The turning half of a robot's hub motor is also the rim for its rubber tyre, which is 38 mm wide at the bead and moulded with a 140 mm bore; 1,200 are needed a year. Counting outboard from the tyre's middle, it holds a magnet ring, 131 mm across, from -12 to 4, an encoder ring, 66 × 2 mm, from 7 to 9, and a 6202 bearing's outer ring, 35 × 11 mm, from 9 to 20, clear of fixed coils that reach 7.5 at up to 115 mm diameter. A cover with a 130.9 mm spigot closes it at -19 by six M3 screws on a 68.75 mm radius, and a wheel cap fits at 22 by three more; torque peaks at 10 N m, in spray.

Cutting this cup from solid would turn about three quarters of a 150 mm billet into chips. At 1,200 a year a die pays, so it is gravity die cast in A356. Only the seats and the rim are turned, and it is painted against spray.

The rim is 144 mm across, which stretches the tyre by 4 mm, and a 150 mm lip stops it outboard. The 6.5 mm wall leaves 1.75 mm on each side of the cover's M3 threads.

The magnet ring butts on a shoulder at 4 mm. The web starts at 9, which clears the coils by 1.5 mm, and is 3 mm thick. A low rim on it centres the encoder ring. The bearing's hub is closed outboard, so the cup needs no second shaft seal.

CAD program (build123d, mm):

```python
"""Motor cup. The motor's turning cup and the wheel's rim, which is knurled under the tyre but drawn smooth: it holds the magnet ring, the encoder ring and the outer bearing, each in a turned seat."""

import math
from build123d import *

Z = Vector(0, 0, 1)
PITCH = {3: 0.5, 4: 0.7, 6: 1, 12: 1.75}
BEARINGS = {6202: (15, 21.4, 35, 11), 6203: (17, 24.4, 40, 12)}  # bore, inner ring, outside, width
THICK = 3
LEAD_IN = 0.5
SEATS = {number: (bore - 0.02, outside - 0.02, width) for number, (bore, _, outside, width) in BEARINGS.items()}  # the inner ring slides on its shaft, the outer is pressed into N7; and the width
RIM_D, RIM_W, LIP_D, LIP_T = 144, 38, 150, 3
CUP_BORE, CUP_SHOULDER_D = 131, 125
WEB_Z, WEB_T, DISH_D, DISH_R = 9, 3, 130, 3
CUP_HUB_D, CUP_HUB_TOP, CUP_RELIEF_D = 44, 23.5, 29
RIM_SCREW_R, COVER_SCREWS, CAP_SCREWS, RIM_THREAD = 68.75, 6, 3, 8
FIELD_R = 2
BOND_GAP = 0.06
STACK_Z = -4
MAGNET_L = 16
ENCODER_D = 66
ENCODER_RIM = (72, 1.2)
CAP_WALL = 2


def at(point, way, across=None):
    return Location(Plane(origin=point, z_dir=way, x_dir=across))


def ring_of(count, radius, start=0):
    return [(radius * math.cos(a), radius * math.sin(a)) for a in (math.radians(start + 360 * k / count) for k in range(count))]


def flat_at(points, z, way):
    return [at((x, y, z), way) for x, y in points]


COVER_SCREW_AT = flat_at(ring_of(COVER_SCREWS, RIM_SCREW_R), -RIM_W / 2 - LIP_T, -Z)
CAP_SCREW_AT = flat_at(ring_of(CAP_SCREWS, RIM_SCREW_R, 90), RIM_W / 2 + LIP_T + CAP_WALL, Z)


def half_section(outline):
    """The half section of a round piece about z, from corners (diameter, height) or (diameter, height, chamfer)."""
    spots, points = [Vector(c[0] / 2, c[1]) for c in outline], []
    for k, corner in enumerate(outline):
        neighbours = (spots[k - 1], spots[(k + 1) % len(spots)])
        points += [spots[k] + (p - spots[k]).normalized() * corner[2] for p in neighbours] if len(corner) > 2 else [spots[k]]
    with BuildSketch(Plane.XZ, mode=Mode.PRIVATE) as section:
        with BuildLine():
            Polyline(*points, close=True)
        make_face()
    return section.sketch


def holes(places, d, depth=2 * THICK):
    with Locations(*places):
        Hole(d / 2, depth)


def tapped_holes(places, size, thread):
    """Blind threads, drilled three pitches deeper."""
    holes(places, size, thread)
    holes(places, size - PITCH[size], thread + 3 * PITCH[size])


_, seat, width = SEATS[6202]
mouth, face, shoulder, dish = -RIM_W / 2, RIM_W / 2 + LIP_T, STACK_Z + MAGNET_L / 2, WEB_Z + WEB_T
rim, crest = ENCODER_RIM[0], WEB_Z - ENCODER_RIM[1]
ring_seat = [(rim + 2, WEB_Z), (rim, crest), (ENCODER_D + BOND_GAP, crest, 0.3), (ENCODER_D + BOND_GAP, WEB_Z)]
inside = [(CUP_BORE, mouth, LEAD_IN), (CUP_BORE, shoulder), (CUP_SHOULDER_D, shoulder), (CUP_SHOULDER_D - 1, WEB_Z), *ring_seat, (seat, WEB_Z, LEAD_IN), (seat, WEB_Z + width),
          (CUP_RELIEF_D, WEB_Z + width), (CUP_RELIEF_D, WEB_Z + width + 1), (0, WEB_Z + width + 1)]
outside = [(0, CUP_HUB_TOP), (CUP_HUB_D - 2, CUP_HUB_TOP), (CUP_HUB_D, dish), (DISH_D, dish), (DISH_D + 2, face), (LIP_D, face), (LIP_D, RIM_W / 2), (RIM_D, RIM_W / 2), (RIM_D, mouth, LEAD_IN)]
with BuildPart() as cup:
    revolve(half_section(inside + outside), Axis.Z)
    fillet(cup.edges().filter_by(GeomType.CIRCLE).filter_by_position(Axis.Z, dish, dish), DISH_R)
    fillet(cup.edges().filter_by(GeomType.CIRCLE).filter_by_position(Axis.Z, WEB_Z, WEB_Z).sort_by(SortBy.RADIUS)[-1], FIELD_R)
    tapped_holes([place * Pos(Z=-LIP_T) for place in COVER_SCREW_AT], 3, RIM_THREAD)
    tapped_holes([place * Pos(Z=-CAP_WALL) for place in CAP_SCREW_AT], 3, RIM_THREAD)

result = cup.part
```
